Wanted: the lid shell of a countertop pancake press, with the handle by which it is opened and carried (1.9 kg). Datum: press centre on the bench, lid shut, y rearward, z up, in mm.

- Upper plate: 285×160, R60, back z 59.5, 190 °C; M4 screws from above at (±60, 69) into bosses at z 68.5.
- Heat shield: 1 thick, top z 74.5, 3.5 mm screws at (±80, ±48). Two clips on the upper plate hook over it at (±66, -59) and hold the plate's front; their screw heads, at y -48, reach z 78.9.
- Latch frame: 2.9 mm screws at (±20, -75), seat z 72.5. Its collar, 29.5×12.5, R4.5, comes up at y -78.5. Its loose 32 mm pin, at y -83, z 63, must be shut in.
- Hinge: y 89.5, z 54.5, opening 97°. Lugs at x ±(40 to 56) rise to z 68.5; a 7 mm wire guard leaves at x -20, z 65.
- Stored on its rear, the press stands on the plane y 108.

Stay below z 125 and behind y -140. The open lid takes 20 N at the handle. 60,000 a year.

A handle on a lid over a 190 °C plate should be a poor conductor and stand in air. I mould shell and handle in one from phenolic, then spray it. The grip bridges the front, about 20 mm above the lid's crease, with more than 100 mm between its legs for four fingers.

A solid grip would be a thick lump that cures slowly, so four pockets are cored into it from below, and smaller ones into the legs and front wall.

The plate touches the shell on six pads and two screw bosses. Its front hangs from the shield by the two clips, so the shield's bosses carry it too. Bosses inside take the shield and latch frame. The latch's bay is 32.8 mm wide, so its walls keep the 32 mm pin from sliding out.

At the rear, notches clear the stop lugs and wire guard. Two horns reach y 108, so the stored press has feet on the lid too. The grip's top is at about z 111.

The part in CadQuery (millimetres):

```python
"""Lid shell."""

import math
import cadquery as cq

PLATE_L, PLATE_W, PLATE_R = 285, 160, 60
SPLIT = 55  # the two plates meet here
PLATE_WALL = 2.5
LIP_H = 2
UPPER_BACK = SPLIT + LIP_H + PLATE_WALL
HINGE_Y = 89.5
HINGE_Z = 54.5
STOP_X = 48
STOP_L = 16
STOP_R = 14
STAND_Y = 108  # heels on the base and horns on the lid reach this plane, on which the press is stored
TALL = 14
SHORT = 9
MOUNTS = [(x, y) for y in (-48, 48) for x in (-80, 80)]
LID_SCREWS = [(-60, 69), (60, 69)]
GUARD_X = 20
GUARD_D = 7
GUARD_H = 5.65
SHIELD_T = 1
SHIELD_HOLE = 4.5
WALL = 3
DRAFT = 3
AIR_GAP = 1
LID_PAD = (6, 1.6)
RIB_X = 55
PILOT = 2.4
LARGE_PILOT = 3
LID_PLAN, RIM_Z, CREASE_Z, SLOPE = (145.5, -88, 84.5, 72, 64), 61, 76, 32
TOP_Z = 85  # the flat top
LID_FRONT = [(145.5, -16, 76, 90), (143, -34.5, 76, 75), (136, -52, 76, 60), (124.5, -67, 76, 45), (110, -78.5, 76, 28), (98, -84, 76, 16), (89, -88, 76.5, 9),
             (82, -93, 80, 4), (76, -99, 85.5, 0), (69.5, -106.5, 93, 0), (63.5, -112.5, 99, 0), (57.5, -115, 101, 0), (50, -115.5, 101.5, 0)]
GRIP_TOP, LEG_FOOT_Y = (-96.5, 111.8), -66
WALL_ARCH, GRIP_ARCH = [(98, 58), (87, 63), (78.5, 69.5), (72, 77), (67, 91), (55, 98)], [(98, 58), (87, 61.5), (77.5, 70), (69.5, 81), (62, 90.5), (53, 93.5)]
HAND_ROOM = [(53, -94), (64, -91.5), (72, -86), (77, -76), (80, -55)]
SCOOP_AT, SCOOP_L, SCOOP_W, SCOOP_Z = (76.5, -92), 8, 4.4, 84  # recess under each leg
GRIP_CORE, GRIP_CORES, GRIP_CORE_PITCH, GRIP_CORE_Y, GRIP_CORE_Z = (26.5, 12.5), 4, 28.5, -104.2, 103.3
WALL_CORE, WALL_CORE_AT = (68, 3.6), (54, -83.5)
HOOD_X, HOOD_Z = 75, 72
STAND_X, STAND_W, STAND_L, STAND_TIP_Z = 80, 8, 45, 80
PIVOT_Y = -83
PIVOT_Z = 63
PIN_L = 32
BUTTON_Y = 4.5
COLLAR_L = 29.5
COLLAR_W = 12.5
COLLAR_R = 4.5
LATCH_BAY_Y = -86.3
SPRING_Z = 7
WING_T, WING_SCREWS = 2.5, [(-20, 8), (20, 8)]
BEVEL_Y = LID_PLAN[1] - 0.4  # the lid's slope under the grip starts here, at the crease


def tan(degrees):
    return math.tan(math.radians(degrees))


def plan(half, front, rear, r_front, r_rear, inset=0):
    """A rounded oblong whose front and rear corners differ."""
    return (
        cq.Sketch()
        .push([(0, (front + rear) / 2)])
        .rect(2 * (half - inset), rear - front - 2 * inset)
        .reset()
        .vertices("<Y")
        .fillet(r_front - inset)
        .reset()
        .vertices(">Y")
        .fillet(r_rear - inset)
        .reset()
    )


def posts(points, d, z0, z1, draft=1):
    """Round bosses or core pins, d across at z1, that thicken toward their roots at z0."""
    root = d / 2 + abs(z1 - z0) * tan(draft)
    cone = cq.Solid.makeCone(root, d / 2, abs(z1 - z0), cq.Vector(0, 0, z0), cq.Vector(0, 0, z1 - z0))
    return cq.Workplane("XY").pushPoints(points).eachpoint(lambda loc: cone.moved(loc))


def oblongs(points, length, width, r):
    """Rounded rectangles centred on the points."""
    return cq.Sketch().push(points).rect(length, width).reset().vertices().fillet(r).reset()


def plate_plan(inset):
    return oblongs([(0, 0)], PLATE_L - 2 * inset, PLATE_W - 2 * inset, PLATE_R - inset)


def across(*points):
    """A prism with this YZ outline, wider than the lid."""
    return cq.Workplane("YZ", origin=(-PLATE_L, 0, 0)).polyline(points).close().extrude(2 * PLATE_L)


def middle(edge):
    return cq.Vertex.makeVertex(*edge.positionAt(0.5).toTuple())


def symmetric(half):
    """A closed wire of a chain of edges, its mirror image and the lines that join their ends."""
    start, end = (
        cq.Edge.makeLine(p, cq.Vector(-p.x, p.y, p.z)) for p in (half[0].startPoint(), half[-1].endPoint())
    )
    return cq.Wire.assembleEdges([*half, end, *(e.mirror("YZ") for e in reversed(half)), start])


def lid_ring(level):
    """The lid's outline at its rim (0), at its crease (1), at the far edge of its bevel (2) and high above it (3)."""
    half, _, rear, _, r = LID_PLAN

    def spot(x, y, crease, heading):
        reach = (0, 0, 26, 27)[level] + (crease - RIM_Z) * tan(DRAFT) * (level > 0)
        z = (RIM_Z, crease, crease + 26 * tan(SLOPE), 125)[level]
        turn = math.radians(heading)
        return cq.Vector(x - reach * math.sin(turn), y + reach * math.cos(turn), z)

    front = [spot(*row) for row in LID_FRONT]
    side, back = spot(half, rear - r, CREASE_Z, 90), spot(half - r, rear, CREASE_Z, 180)
    return symmetric([
        cq.Edge.makeTangentArc(back, cq.Vector(1, 0, 0), side),
        cq.Edge.makeLine(side, front[0]),
        cq.Edge.makeSpline(front, tangents=[cq.Vector(0, -1, 0), cq.Vector(-1, 0, 0)]),
    ])


def under_handle():
    """The arch under the bridge handle, in front of the lid's wall."""
    wall = cq.Plane(origin=(0, BEVEL_Y + CREASE_Z * tan(1), 0), xDir=(1, 0, 0), normal=(0, -1, -tan(1)))
    grip = cq.Plane(origin=(0, -118, 0), xDir=(1, 0, 0), normal=(0, -1, 0))
    wires = []
    for plane, arch in ((wall, WALL_ARCH), (grip, GRIP_ARCH)):
        points = [cq.Vector(x, z, 0) for x, z in arch]
        outline = symmetric([
            cq.Edge.makeLine(cq.Vector(arch[0][0], SPLIT, 0), points[0]),
            cq.Edge.makeSpline(points, tangents=[cq.Vector(-1, 0.3, 0), cq.Vector(-1, 0, 0)]),
        ])
        wires.append(outline.moved(cq.Location(plane)))
    return cq.Workplane(obj=cq.Solid.makeLoft(wires, True))


def behind_handle():
    """The hand's room behind the grip and between the legs, down to the lid's bevel and top."""
    wires = []
    for z, spread in ((CREASE_Z - 2, 0), (GRIP_TOP[1] + 2, 1)):
        points = [cq.Vector(x + spread, y - spread, z) for x, y in HAND_ROOM]
        wires.append(symmetric([cq.Edge.makeSpline(points, tangents=[cq.Vector(1, 0, 0), cq.Vector(0, 1, 0)])]))
    crest = BEVEL_Y + (TOP_Z - CREASE_Z) / tan(SLOPE)
    return cq.Workplane(obj=cq.Solid.makeLoft(wires, True)).cut(
        across((crest - 40, TOP_Z - 40 * tan(SLOPE)), (0, RIM_Z), (0, TOP_Z), (crest, TOP_Z))
    )


def lid_room():
    """The room inside the lid shell, round its bosses."""
    seat = UPPER_BACK + TALL + SHIELD_T
    wing_seat = PIVOT_Z + SPRING_Z + WING_T
    wing_screws = [(x, PIVOT_Y + y) for x, y in WING_SCREWS]
    back = cq.Workplane("XY", origin=(0, 0, UPPER_BACK))
    outline = (
        plate_plan(1)
        .push([(0, LATCH_BAY_Y + 6)])
        .rect(PIN_L + 0.8, 12)  # the latch's bay, which shuts its pin in
        .reset()
        .clean()
        .vertices("<Y")
        .fillet(1)
        .reset()
    )
    slopes = plan(*LID_PLAN, (UPPER_BACK - CREASE_Z + 3.5) / tan(SLOPE) + 0.8)
    # notches for the opening stops
    stops = (
        back.pushPoints([(-STOP_X, HINGE_Y + 1), (STOP_X, HINGE_Y + 1)])
        .rect(STOP_L + 1.5, 14.5)
        .extrude(HINGE_Z + STOP_R + 0.6 - UPPER_BACK, taper=1.5)
    )
    # notch for the wire guard
    guard = (
        back.pushPoints([(-GUARD_X, HINGE_Y - 7)])
        .rect(GUARD_D + 1, 16)
        .extrude(GUARD_H + GUARD_D / 2 + 0.5, taper=1.5)
    )
    return (
        back.placeSketch(outline)
        .extrude(TOP_Z - WALL - UPPER_BACK, taper=1)
        .intersect(back.placeSketch(slopes).extrude(TOP_Z - UPPER_BACK, taper=90 - SLOPE))
        .cut(posts(MOUNTS, 8, TOP_Z, seat))
        .union(posts(MOUNTS, LARGE_PILOT, seat, TOP_Z - 1.4, 0.5))
        .cut(posts(wing_screws, 6, TOP_Z, wing_seat))
        .union(posts(wing_screws, PILOT, wing_seat, TOP_Z - 4, 0.5))
        .cut(posts(LID_SCREWS, 13.5, TOP_Z, UPPER_BACK + SHORT))
        .union(stops)
        .union(guard)
    )


def handle_cores():
    """Pockets that are moulded from below into the grip, the legs and the front wall."""
    places = [((i - (GRIP_CORES - 1) / 2) * GRIP_CORE_PITCH, GRIP_CORE_Y) for i in range(GRIP_CORES)]
    y, z, rise = GRIP_CORE_Y, GRIP_CORE_Z, 20 * tan(SLOPE)
    grip = (
        cq.Workplane("XY", origin=(0, 0, TOP_Z))
        .placeSketch(oblongs(places, *GRIP_CORE, 2.5))
        .extrude(GRIP_TOP[1] - TOP_Z, taper=1)
        .cut(across((y - 20, z - rise), (y + 20, z + rise), (y - 20, z + rise)))
    )
    x, y = SCOOP_AT
    scoops = (
        cq.Workplane("XY", origin=(0, 0, RIM_Z))
        .pushPoints([(x, y)])
        .slot2D(SCOOP_L, SCOOP_W, 45)
        .pushPoints([(-x, y)])
        .slot2D(SCOOP_L, SCOOP_W, -45)
        .extrude(SCOOP_Z - RIM_Z, taper=1)
    )
    x, y = WALL_CORE_AT
    wall = (
        cq.Workplane("XY", origin=(0, 0, UPPER_BACK))
        .pushPoints([(x, y), (-x, y)])
        .slot2D(*WALL_CORE)
        .extrude(CREASE_Z - 1 - UPPER_BACK, taper=1)
    )
    return grip.union(scoops).union(wall)


def stand_horns():
    """The two horns on the lid's back."""
    tip = STAND_Y + (STAND_TIP_Z - RIM_Z) * tan(DRAFT)
    places = [(-STAND_X, tip - STAND_L / 2), (STAND_X, tip - STAND_L / 2)]
    return (
        cq.Workplane("XY", origin=(0, 0, RIM_Z))
        .placeSketch(oblongs(places, STAND_W, STAND_L, 3))
        .extrude(TOP_Z - 1 - RIM_Z, taper=DRAFT)
        .faces(">Z")
        .edges()
        .fillet(1.2)
        .cut(across((HINGE_Y, RIM_Z), (tip + 1, RIM_Z), (tip + 1, STAND_TIP_Z), (STAND_Y - 4, STAND_TIP_Z)))
    )


def collar_plan(offset=0):
    return oblongs([(0, BUTTON_Y)], COLLAR_L + 2 * offset, COLLAR_W + 2 * offset, COLLAR_R + offset)


def collar_hole():
    return (
        cq.Workplane("XY", origin=(0, PIVOT_Y, PIVOT_Z + SPRING_Z + WING_T))
        .placeSketch(collar_plan(0.25))
        .extrude(20, taper=0.6)
    )


rings = [lid_ring(level) for level in range(4)]
lid = cq.Workplane(obj=cq.Solid.makeLoft(rings, True))
lid = lid.edges().filter(lambda e: rings[1].distance(middle(e)) < 0.05).fillet(2)

# the flat top, and the backs of the handle's legs
y, z = GRIP_TOP
above = (
    across((LEG_FOOT_Y, TOP_Z), (100, TOP_Z), (100, 2 * z - TOP_Z), (2 * y - LEG_FOOT_Y, 2 * z - TOP_Z))
    .edges(cq.selectors.NearestToPointSelector((0, LEG_FOOT_Y, TOP_Z)))
    .fillet(20)
)
above_solid = above.val()
above_edges = cq.Compound.makeCompound(above.edges().vals())
lid = lid.cut(above)
# round the outline of the cut, but not the lines between its own faces
lid = (
    lid.edges()
    .filter(lambda e: above_solid.distance(middle(e)) < 0.05 and above_edges.distance(middle(e)) > 0.05)
    .fillet(4)
)

lid = lid.cut(behind_handle()).cut(under_handle())
# the arch's front edge
lid = (
    lid.edges()
    .filter(lambda e: e.positionAt(0.5).y < y and e.positionAt(0.5).z < WALL_ARCH[-1][1] and e.Length() > 40)
    .fillet(1.5)
)
# under the fingers
lid = lid.edges(cq.selectors.NearestToPointSelector((0, HAND_ROOM[0][1], WALL_ARCH[-1][1]))).fillet(1.5)
# the crease runs on under the grip
lid = lid.edges(cq.selectors.NearestToPointSelector((0, BEVEL_Y, CREASE_Z))).fillet(2)

rim = cq.Workplane("XY", origin=(0, 0, RIM_Z))
# hood over the hinge
hood = rim.placeSketch(
    cq.Sketch()
    .push([(0, HINGE_Y - 5.6)])
    .trapezoid(2 * HOOD_X + 24, 10, 40)
    .reset()
    .vertices(">Y")
    .fillet(10)
    .reset()
).extrude(HOOD_Z - RIM_Z, taper=DRAFT)
# land over the upper plate's edge
land = rim.placeSketch(plate_plan(-1)).extrude(UPPER_BACK + AIR_GAP - RIM_Z)
# pads that the plate bears on
pads = (
    rim.rarray(2 * RIB_X, PLATE_W, 2, 2)
    .rect(*LID_PAD)
    .pushPoints([(-PLATE_L / 2, 0), (PLATE_L / 2, 0)])
    .rect(LID_PAD[1], LID_PAD[0])
    .extrude(UPPER_BACK - RIM_Z)
)

lid = (
    lid.union(hood)
    .union(stand_horns())
    .union(land)
    .union(pads)
    .cut(handle_cores())
    .cut(lid_room())
    .cut(collar_hole())
    .cut(posts(LID_SCREWS, 9, TOP_Z + 1, UPPER_BACK + SHORT + WALL))
)

screw_holes = (
    cq.Workplane("XY", origin=(0, 0, UPPER_BACK))
    .pushPoints(LID_SCREWS)
    .circle(SHIELD_HOLE / 2)
    .extrude(TOP_Z - UPPER_BACK)
)

result = lid.cut(screw_holes)
```
